Each wheel of a 400 g classroom robot sits on a short axle, which also carries the last gear. Distances run from the axle's inner end.

- Two sintered bushes, 3.0 bore, lie from 0.9 to 4.9 and from 16.5 to 20.5. The axle must float 0.3 endwise between them.
- The gear lies from 12.05 to 16.35. Its hole is a 3.16 square, and it slides on from the outer end.
- The wheel's hub lies from 22 to 32. Its bore is 3.02, with a flat 1.01 from the centre. It needs a shoulder on the inside, and a standard 2.3 E-clip, 0.6 thick, on the outside.
- The wheel's load acts at 25.3. It reaches 33.5 N when a pupil leans on the robot's middle.
- Torque: 0.18 N m at stall.
- Indoor use, oil from the bushes only; 4,000 a year.

The bushes want a smooth, rust-free journal, so the shaft is stainless 303, turned and then ground to 2.96. From the outer bush's middle the wheel's load has a lever of 6.8: 33.5 × 6.8 = 228 N mm, or 90 MPa. Stall torque adds 35 MPa in shear. Both are modest for this steel.

A 4 mm collar from 5.05 to 12.05 faces the inner bush and stops the gear. Collar and gear together take the end thrust, with 0.15 play at each end. Next comes a 3.1 square, 4 long, to drive the gear. It is larger than the journal, so the gear passes over the outer end.

From 22 outward a milled flat leaves 2.46 across and drives the wheel; the flat's end is the shoulder. The clip's groove, 2.3 across and 0.7 wide, starts at 32.1. With 1.2 of metal beyond it, the shaft ends at 34.

CAD program (CadQuery, mm):

```python
"""Output shaft. The flat drives the wheel, and its end is the wheel's shoulder."""

import cadquery as cq

CLIP_GROOVE = 2.3
CLIP_T = 0.6
CLIP_SLOT = 0.7
MODULE = 0.5
PINION_TEETH, CLUSTER_TEETH, OUTPUT_TEETH = 12, 40, 39
STAGE = MODULE * (PINION_TEETH + CLUSTER_TEETH) / 2
LAST_STAGE = MODULE * (PINION_TEETH + OUTPUT_TEETH) / 2
LEVEL = 3.5
BUSH_BORE = 3
BUSH_L = 4
SHAFT_D, SHAFT_L, SHAFT_FLAT_L, SHAFT_EDGE = BUSH_BORE - 0.04, 34, 12, 0.3
SHAFT_FLAT = SHAFT_D - 0.5
COLLAR_D, COLLAR_EDGE, SQUARE, SQUARE_L = 4, 0.2, 3.1, 4  # the shaft's collar ends in a square that drives the output gear
END_PLAY = 0.3
CASE_WALL = 1.6
CLUSTERS = [(-LAST_STAGE - (2 - k) * STAGE, CASE_WALL + 0.5 + k * LEVEL) for k in range(3)]  # the three gears between the motor and this shaft's gear: x from the shaft's axis, z from the motor's face, which lies 0.7 (SHAFT_Z) further in than the shaft's inner end
OUTPUT_Z = CLUSTERS[2][1] + LEVEL
SHAFT_Z = 0.7
COLLAR_FROM, SQUARE_FROM = (z + END_PLAY / 2 - SHAFT_Z for z in (CASE_WALL + BUSH_L, OUTPUT_Z))  # from the shaft's inner end; collar and gear take the thrust
WHEEL_HUB_Z = SHAFT_Z + SHAFT_L - SHAFT_FLAT_L
WHEEL_HUB_L = 10
CLIP_Z = WHEEL_HUB_Z + WHEEL_HUB_L + 0.15
GROOVE_FROM = CLIP_Z - SHAFT_Z - (CLIP_SLOT - CLIP_T) / 2

collar = (
    cq.Workplane("XY", origin=(0, 0, COLLAR_FROM))
    .circle(COLLAR_D / 2)
    .extrude(SQUARE_FROM + SQUARE_L - COLLAR_FROM)
    .faces(">Z")
    .edges()
    .chamfer(COLLAR_EDGE)
)
around_square = (
    cq.Workplane("XY", origin=(0, 0, SQUARE_FROM))
    .circle(COLLAR_D)
    .rect(SQUARE, SQUARE)
    .extrude(SQUARE_L)
)
groove = (
    cq.Workplane("XY", origin=(0, 0, GROOVE_FROM))
    .circle(SHAFT_D)
    .circle(CLIP_GROOVE / 2)
    .extrude(CLIP_SLOT)
)
flat = cq.Workplane("XY", origin=(SHAFT_FLAT - SHAFT_D / 2, 0, SHAFT_L - SHAFT_FLAT_L)).box(
    SHAFT_D, SHAFT_D, SHAFT_FLAT_L, centered=(False, True, False)
)

shaft = (
    cq.Workplane("XY")
    .circle(SHAFT_D / 2)
    .extrude(SHAFT_L)
    .faces("<Z or >Z")
    .edges()
    .chamfer(SHAFT_EDGE)
    .union(collar)
    .cut(around_square)
    .cut(groove)
    .cut(flat)
)

result = shaft
```
